- Adapter between a robot arm and a gripping hand. It stays on the arm; the hand is lowered onto it and fixed from the sides.
- Datum: flange centre, x across, y along, z up.
- Arm side: ISO 9409-1-50-4-M6. Four M6 × 16 cap screws on a 50 mm circle at 45°, needing 7 mm or more in the flange; centring ring 31.5 mm; 6 mm pin at y = 25.
- Hand side: two upright plates, 6 mm thick, inner faces at x = ±11.5, standing on the adapter. Each has M4 clearance holes at y = ±31.5, 10.5 mm above its foot, and a notch for a 3 mm dowel at x = ±14.5, y = −31.5. The plates are arched clear for |y| < 27.
- Room: a tray limits the −x side to 23.7 mm, and to 17.5 mm where |y| is 26.5 to 36.5. A circuit board limits the −y end to 37 mm, and a motor limits the height between the plates to 27 mm above the flange.
- Load: 90 N pull, 9 N m bending in any direction.
- 30 a year, dry indoor use.

The hand must come off with four side screws, so the adapter needs something upright to screw into. Four posts stand between the hand's plates, each 7 mm thick, which gives the M4 threads 7 mm. They start 4.5 mm from the middle, clear of the 6 mm pin hole, and their outer top edges are chamfered to guide the hand down.

The base is 8 mm thick, so the M6 × 16 screws reach 8 mm into the flange. It is 46 mm wide because the screw heads extend to 17.7 + 5 = 22.7 mm. Its ends narrow to 34.4 mm to pass the tray.

Bending across the narrow direction puts about 9 / 0.029 = 310 N on two M4 screws, which is light. The posts locate the hand across, two pressed dowels locate it lengthwise, and the screws clamp it.

I mill it from 6061-T6: posts and outline from above, then the flange face with its bore and pin hole, then the threads in line.

The model, in CadQuery:

```python
"""Wrist plate. The adapter, which stays on the arm; the whole hand, wired and tested, is lowered over its posts and screwed to them from the sides. The flange's centre lies at x = 0, y = 87, and its face on z = 0."""

import cadquery as cq

CLEAR = {1.6: 2, 2: 2.4, 2.5: 2.9, 3: 3.4, 4: 4.5, 6: 6.6}
PLAY = 0.04
LEAD_IN = 0.3
DOWEL_PRESS = 2.98
SIDE_IN, SIDE_T = 11.5, 6
SIDE_X = SIDE_IN + SIDE_T / 2
WRIST_Y, WRIST_W, WRIST_L, WRIST_T, WRIST_R = 87, 46, 72, 8, 4
WRIST_END_W, WRIST_END_L, WRIST_TAPER = 34.4, 13, 1.5  # its ends pass beside the tray's flanges
WRIST_PCD, WRIST_BORE, WRIST_PIN = 50, 31.5, 6  # ISO 9409-1-50-4-M6; the arm brings four M6 x 16 cap screws, a centring ring and a pin
POST_IN, POST_L, POST_TOP, POST_CHAMFER, WRIST_SCREW_Z = 4.5, 9, 23, 0.8, 18.5  # four posts between the hand's plates
WRIST_SCREWS_Y = [WRIST_Y + side * (WRIST_L - POST_L) / 2 for side in (-1, 1)]

SIDES = (-1, 1)
WRIST_DOWELS = [(side * SIDE_X, WRIST_SCREWS_Y[0]) for side in SIDES]
WRIST_PIN_AT = (0, WRIST_Y + WRIST_PCD / 2)
POST_OUT = SIDE_IN - PLAY / 2

end, neck = WRIST_L / 2, WRIST_L / 2 - WRIST_END_L
quarter = [(WRIST_W / 2, neck - WRIST_TAPER), (WRIST_END_W / 2, neck + WRIST_TAPER), (WRIST_END_W / 2, end)]
half = [(x, -y) for x, y in reversed(quarter)] + quarter

plate = (
    cq.Workplane("XY", origin=(0, WRIST_Y, 0))
    .polyline(half + [(-x, y) for x, y in reversed(half)])
    .close()
    .extrude(WRIST_T)
)
for (_, corner_y), radius in zip(quarter, (WRIST_R, WRIST_R + 0.5, 1.5)):
    plate = (
        plate.edges("|Z")
        .filter(lambda e: abs(abs(e.Center().y - WRIST_Y) - corner_y) < 0.01)
        .fillet(radius)
    )

posts = (
    cq.Workplane("XY", origin=(0, WRIST_Y, WRIST_T))
    .rarray(POST_IN + POST_OUT, WRIST_L - POST_L, 2, 2)
    .rect(POST_OUT - POST_IN, POST_L)
    .extrude(POST_TOP - WRIST_T)
)
plate = (
    plate.union(posts)
    .edges("|Y")
    .filter(lambda e: abs(e.Center().z - POST_TOP) < 0.01 and abs(e.Center().x) > POST_IN + 1)
    .chamfer(POST_CHAMFER)
)

screws = (
    cq.Workplane("YZ")
    .pushPoints([(y, WRIST_SCREW_Z) for y in WRIST_SCREWS_Y])
    .circle(4 / 2)
    .extrude(POST_OUT, both=True)
)
plate = plate.cut(screws)  # M4

flange_holes = (
    cq.Workplane("XY", origin=(0, WRIST_Y, 0))
    .polarArray(WRIST_PCD / 2, 45, 360, 4)
    .circle(CLEAR[6] / 2)
    .extrude(WRIST_T)
)
plate = plate.cut(flange_holes)

# holes with a lead-in, for the centring ring and the pins
for d, middle in ((WRIST_BORE, (0, WRIST_Y)), (WRIST_PIN, WRIST_PIN_AT)):
    underside = cq.Workplane(cq.Plane((*middle, 0), (1, 0, 0), (0, 0, -1)))
    plate = plate.copyWorkplane(underside).pushPoints([(0, 0)]).cskHole(d, d + 2 * LEAD_IN, 90)
plate = (
    plate.copyWorkplane(cq.Workplane("XY", origin=(0, 0, WRIST_T)))
    .pushPoints(WRIST_DOWELS)
    .cskHole(DOWEL_PRESS, DOWEL_PRESS + 2 * LEAD_IN, 90)
)

result = plate
```
